A reclining garden chair needs a high back that leans between 17 and 52° from vertical and takes 600 N of the sitter's weight at full recline, 350 mm up. Taking the hinge to the seat as datum, it turns on two 14 mm pins in forks 36.8 mm wide, centred 208.5 mm from the middle; 208 mm up and 33 mm back, another 14 mm pin on each side joins an armrest that pulls with 590 N and whose eye lies 229 to 246 mm from the middle, and that pin's barb springs out 200.4 mm from the middle. The back must reach at least 600 mm above the hinge, fit between armrests 458 mm apart at their eyes, and let air and rain through; it stays outdoors all summer, and 100,000 are made a year.

The armrest pins decide the sides of this part. The eye's pull acts outside the back, so with a second wall 21 mm further in, the outer wall takes about 590 × 34 / 21 = 950 N. That wall is 4.5 mm thick, with a pad that brings it to 6.5 mm at the pin: 950 / (6.5 × 14) = 10 MPa. The pad runs out at a shallow slope, short of the cross ribs. The inner wall is a web that the barb catches behind.

PP with a UV stabiliser suits the weather and the volume; without one, it would turn brittle in the sun. The part is injection moulded front to rear: both stiles are channels open to the rear with cross ribs, and side slides form the bores.

Between the stiles, 13 slats with slots about 7 mm wide pass air and rain. A cross band ties them at 314 mm, and the middle five have 11 mm ribs because they are furthest from the stiles. The arched head panel ends 707 mm up. Hollow lugs fit the seat's forks.

The part in build123d (millimetres):

```python
"""Backrest. Two channel stiles, with a head panel, ribbed slats and a bottom rail between them, on two hinge lugs."""

import math
from build123d import *

WALL, RIB = 3.5, 2.2
DRAFT, RIB_DRAFT = 1, 0.6
FAR = 800  # reaches past any piece
PIN_D, PIN_PLAY = 14, 0.3
BARB = 1.4
BARB_W = 6.5
BORE = PIN_D + PIN_PLAY
LEAN, BACK_REAR = 17, -42
BACK_SIDE, BACK_TOP, BACK_CORNER_R, BACK_EDGE_R = [(231, 43), (227, 400), (233, 682)], 707, 20, 7
STILE_FRONT, STILE_BLEND = [(-14, 30), (1, 100), (10, 290), (-16, 400), (-16, 600), (-11, 720)], 400  # y and z
STILE_X, STILE_RIBS, RAIL_Z, HEAD_Z, RAIL_RIB_X = 176, (187, 228, 310), 124, 595, 19
STILE_WALL, RAIL_RIB, HEAD_RIB = 4.5, 4.5, 3.5  # thickness of the stile's outer wall, and of the ribs that carry the slats
PIVOT_PAD_X, PIVOT_PAD_L, PIVOT_PAD_SLOPE = 221, 18, 15  # a pad inside that wall round the arm's pin; it runs out short of the cross ribs
PANEL, PANEL_BLEND, PANEL_DISH_R = [(-28, 20), (-14, 235), (-34, 440), (-29, 720)], 1200, 1400  # y and z along the middle
SLATS, SLAT_PITCH, SLOT_W, BAND_Z, BAND_H = 13, 25.5, 7, 314, 16
DEEP_SLATS, SLAT_RIB, DEEP_RIB, BOW = 5, 3, 11, 10
LUG_X, LUG_R, LUG_HEEL, LUG_RIB_H = (191, 226), 21, (-23, -21.5), 10
ARM_PIVOT, PIVOT_WEB_X, PIVOT_R, PIVOT_TEETH = (-33, 208), 203, 15, (210, 216)
PIVOT_EAR_R, PIVOT_EAR_L = 120, 80  # the outer wall's ear behind the pin runs out in a long arc
SIDES = (-1, 1)


def across(y):
    """A sketch plane at y, with x and z as its axes; it faces -y."""
    return Plane.XZ.offset(-y)


def cross_pin(d, y, z, x0=-FAR, x1=FAR, grooves=None):
    """A round bar along x; grooves is the angle of two ridges, which leave a way for a pin's barb."""
    with BuildPart() as pin:
        with BuildSketch(Plane.YZ.offset(x0)), Locations((y, z)):
            Circle(d / 2)
            if grooves is not None:
                RectangleRounded(BARB_W + 1, d + 2 * BARB, 0.5, rotation=grooves)
        extrude(amount=x1 - x0)
    return pin.part


def both_sides(part):
    return [part, part.mirror(Plane.YZ)]


def rim(part, way):
    """The edges round the faces that look that way."""
    edges = [edge for face in part.faces() if face.normal_at().dot(Vector(way)) > 0.7 for edge in face.edges()]
    return ShapeList(edge for edge in edges if edges.count(edge) == 1)


def beyond(line, blend, way, depth):
    """In y and z: what lies on one side (way) of a blended line that is sunk by depth."""
    with BuildSketch(Plane.YZ) as side:
        points = [Vector(point) - Vector(way) * depth for point in line]
        with BuildLine():
            FilletPolyline(*points, radius=blend)
            Polyline(points[-1], points[-1] + Vector(way) * 100, points[0] + Vector(way) * 100, points[0])
        make_face()
    return side.sketch


def dish(profile, axis):
    """The profile swept to both sides about a distant axis."""
    with BuildPart() as solid:
        add(profile.rotate(axis, -10))
        revolve(axis=axis, revolution_arc=20)
    return solid.part


def before_panel(depth=0):
    return dish(beyond(PANEL, PANEL_BLEND, (1, 0), depth), Axis((0, PANEL_DISH_R, 0), (0, 0, 1)))


def before_stile(depth=0):
    with BuildPart() as solid:
        extrude(beyond(STILE_FRONT, STILE_BLEND, (1, 0), depth), FAR, both=True)
    return solid.part


def back_outline(inset=0):
    with BuildSketch() as outline:
        left = [(-x, z) for x, z in BACK_SIDE]
        with BuildLine():
            ThreePointArc(*BACK_SIDE)
            ThreePointArc(BACK_SIDE[-1], (0, BACK_TOP), left[-1])
            ThreePointArc(*left)
            Line(left[0], BACK_SIDE[0])
        make_face()
        fillet(outline.vertices().filter_by(lambda v: v.Y > HEAD_Z), BACK_CORNER_R)
        if inset:
            offset(amount=-inset, kind=Kind.INTERSECTION)
    return outline.sketch


def back_ribs(heights, thick):
    """The ribs of the bottom rail, and cross ribs at those heights."""
    with BuildSketch() as ribs:
        with Locations(*[(0, z) for z in heights]):
            Rectangle(FAR, thick)
        with Locations((0, RAIL_Z)):
            Rectangle(FAR, RAIL_RIB)
        with Locations((-RAIL_RIB_X, RAIL_Z), (RAIL_RIB_X, RAIL_Z)):
            Rectangle(RIB, RAIL_Z - BACK_SIDE[0][1] - 1, align=(Align.CENTER, Align.MAX))
    return ribs.sketch


def stile_walls():
    """The outer walls of the two stiles, each with its pad."""
    z, half, run = ARM_PIVOT[1], PIVOT_PAD_L / 2, PIVOT_PAD_L / 2 + 10 / math.tan(math.radians(PIVOT_PAD_SLOPE))
    with BuildSketch() as walls:
        with Locations((STILE_X, 0)):
            Rectangle(100, FAR, align=Align.MIN)
        add(Pos(X=-STILE_WALL) * back_outline(), mode=Mode.SUBTRACT)
        Polygon((PIVOT_PAD_X, z + half), (PIVOT_PAD_X, z - half), (PIVOT_PAD_X + 10, z - run), (PIVOT_PAD_X + 10, z + run), align=None)
        add(back_outline(), mode=Mode.INTERSECT)
        mirror(about=Plane.YZ)
    return walls.sketch


def back_cells(stiles):
    """The cells between the ribs, open to the rear: those of the two stiles, or those between them."""
    with BuildPart() as cells:
        with BuildSketch(across(BACK_REAR)):
            add(back_outline(WALL))
            Rectangle(2 * STILE_X + (3 if stiles else -3), 2 * FAR, mode=Mode.SUBTRACT if stiles else Mode.INTERSECT)
            add([back_ribs(STILE_RIBS, RIB + 0.3) if stiles else back_ribs([HEAD_Z], HEAD_RIB), stile_walls()], mode=Mode.SUBTRACT)
            with Locations(*[(side * (LUG_X[0] + WALL / 2), BACK_SIDE[0][1]) for side in SIDES]):
                Rectangle(RIB, 2 * (WALL + LUG_RIB_H), mode=Mode.SUBTRACT)
            with Locations(*[(side * PIVOT_WEB_X, sum(STILE_RIBS[:2]) / 2) for side in SIDES]):
                Rectangle(WALL, STILE_RIBS[1] - STILE_RIBS[0], mode=Mode.SUBTRACT)
        extrude(amount=-60, taper=RIB_DRAFT)
        add(before_stile(WALL) if stiles else before_panel(WALL), mode=Mode.SUBTRACT)
    return cells.part


def behind_lugs():
    with BuildPart() as behind:
        with BuildSketch(Plane.YZ):
            Polygon((-FAR, -FAR), (LUG_HEEL[0], -FAR), LUG_HEEL, (BACK_REAR, BACK_SIDE[0][1]), (BACK_REAR, FAR), (-FAR, FAR), align=None)
        extrude(amount=FAR, both=True)
    return behind.part


def lug_body(inset):
    """The right hinge lug; with an inset, the room inside."""
    top = BACK_SIDE[0][1] + (0 if inset else 2)
    with BuildPart() as lug:
        with BuildSketch(across(BACK_REAR)), Locations((sum(LUG_X) / 2, top)):
            Rectangle(LUG_X[1] - LUG_X[0] + 1 - 2 * inset, top + LUG_R + 0.5 - inset, align=(Align.CENTER, Align.MAX))
        extrude(amount=-70, taper=RIB_DRAFT)
        with BuildSketch(Plane.YZ):
            Circle(LUG_R - inset)
            Polygon((-50, -30), (0, -30), (0, 0), (0.6 * (LUG_R - inset), 0.8 * (LUG_R - inset)), (-18 - inset, top), (-50, top), align=None)
        extrude(amount=FAR, mode=Mode.INTERSECT)
    return lug.part


def back_slots():
    with BuildPart() as slots:
        for z0, z1 in ((RAIL_Z + 3, BAND_Z - BAND_H / 2), (BAND_Z + BAND_H / 2, HEAD_Z - 3)):
            with BuildSketch(across(BACK_REAR)), Locations((0, (z0 + z1) / 2)), GridLocations(SLAT_PITCH, 0, SLATS + 1, 1):
                RectangleRounded(SLOT_W + 0.5, z1 - z0, 2)
        extrude(amount=-45, taper=RIB_DRAFT)
    return slots.part


with BuildPart() as recess:
    with BuildSketch(across(BACK_REAR)):
        Rectangle(2 * STILE_X - 5, 2 * FAR)
    extrude(amount=-60, taper=-DRAFT)
    add(before_panel(), mode=Mode.INTERSECT)
ribs = []
for count, depth, thick in ((SLATS, SLAT_RIB, 2.8), (DEEP_SLATS, DEEP_RIB, 3.6)):
    with BuildPart() as rib:
        with BuildSketch(across(0)), Locations((0, (RAIL_Z + HEAD_Z) / 2)), GridLocations(SLAT_PITCH, 0, count, 1):
            Rectangle(thick, HEAD_Z - RAIL_Z)
        extrude(amount=60, taper=RIB_DRAFT)
        add(before_panel(WALL + depth), mode=Mode.INTERSECT)
        add(before_panel(WALL / 2), mode=Mode.SUBTRACT)
    ribs.append(rib.part)
with BuildSketch() as edge:
    add(back_outline())
    add(back_outline(WALL), mode=Mode.SUBTRACT)
with BuildPart() as bow:  # the rims and the ribs of the head panel and of the bottom rail follow the dish
    with BuildSketch(across(BACK_REAR)):
        add([edge.sketch, back_ribs([HEAD_Z], HEAD_RIB)])
        Rectangle(2 * STILE_X - 3, 2 * FAR, mode=Mode.INTERSECT)
    extrude(amount=BOW + 1, taper=DRAFT)
    with BuildSketch():
        with BuildLine():
            arc = ThreePointArc((2 - STILE_X, BACK_REAR), (0, BACK_REAR - BOW), (STILE_X - 2, BACK_REAR))
            Line(arc @ 1, arc @ 0)
        make_face()
    extrude(amount=FAR, mode=Mode.INTERSECT)
with BuildPart() as lug:
    add(lug_body(0))
    add(lug_body(WALL), mode=Mode.SUBTRACT)
    with BuildSketch(across(LUG_R - 2)), Locations((sum(LUG_X) / 2, 0)):
        Rectangle(LUG_X[1] - LUG_X[0] - 3, 3)
    extrude(amount=LUG_R - 2 - LUG_HEEL[0], taper=RIB_DRAFT)
    add([behind_lugs(), cross_pin(BORE, 0, 0, grooves=-LEAN)], mode=Mode.SUBTRACT)
with BuildPart() as ear:
    with BuildSketch(across(BACK_REAR)):
        add(stile_walls())
        with Locations((PIVOT_WEB_X, ARM_PIVOT[1])):
            Rectangle(100, PIVOT_EAR_L, mode=Mode.INTERSECT)
    extrude(amount=10, taper=DRAFT)
    add(cross_pin(2 * PIVOT_EAR_R, ARM_PIVOT[0] - PIVOT_R + PIVOT_EAR_R, ARM_PIVOT[1]), mode=Mode.INTERSECT)
with BuildPart() as pivot:
    with BuildSketch(across(BACK_REAR)), Locations((PIVOT_WEB_X, ARM_PIVOT[1])):
        Rectangle(WALL, 2 * PIVOT_R)
    extrude(amount=10, taper=DRAFT)
    add(cross_pin(2 * PIVOT_R, *ARM_PIVOT), mode=Mode.INTERSECT)
    with BuildSketch(across(BACK_REAR + 3)), Locations(*[(x, z) for x in PIVOT_TEETH for z in (STILE_RIBS[0] + 3, STILE_RIBS[1] - 3)]):
        Rectangle(1.5, 6)
    extrude(amount=-44, taper=-RIB_DRAFT)
with BuildPart() as back:
    with BuildSketch(across(BACK_REAR)):
        add(back_outline())
    extrude(amount=-60, taper=DRAFT)
    add(before_stile(), mode=Mode.SUBTRACT)
    fillet(rim(back.part, (0, 1, 0)).filter_by(lambda e: e.center().Z > BACK_SIDE[0][1] + 2), BACK_EDGE_R)
    add([recess.part, back_cells(True), back_cells(False), back_slots()], mode=Mode.SUBTRACT)
    add([*ribs, bow.part, *both_sides(lug.part), *both_sides(ear.part), *both_sides(pivot.part)])
    add(both_sides(cross_pin(BORE, *ARM_PIVOT, PIVOT_WEB_X - 5)), mode=Mode.SUBTRACT)

result = back.part
```
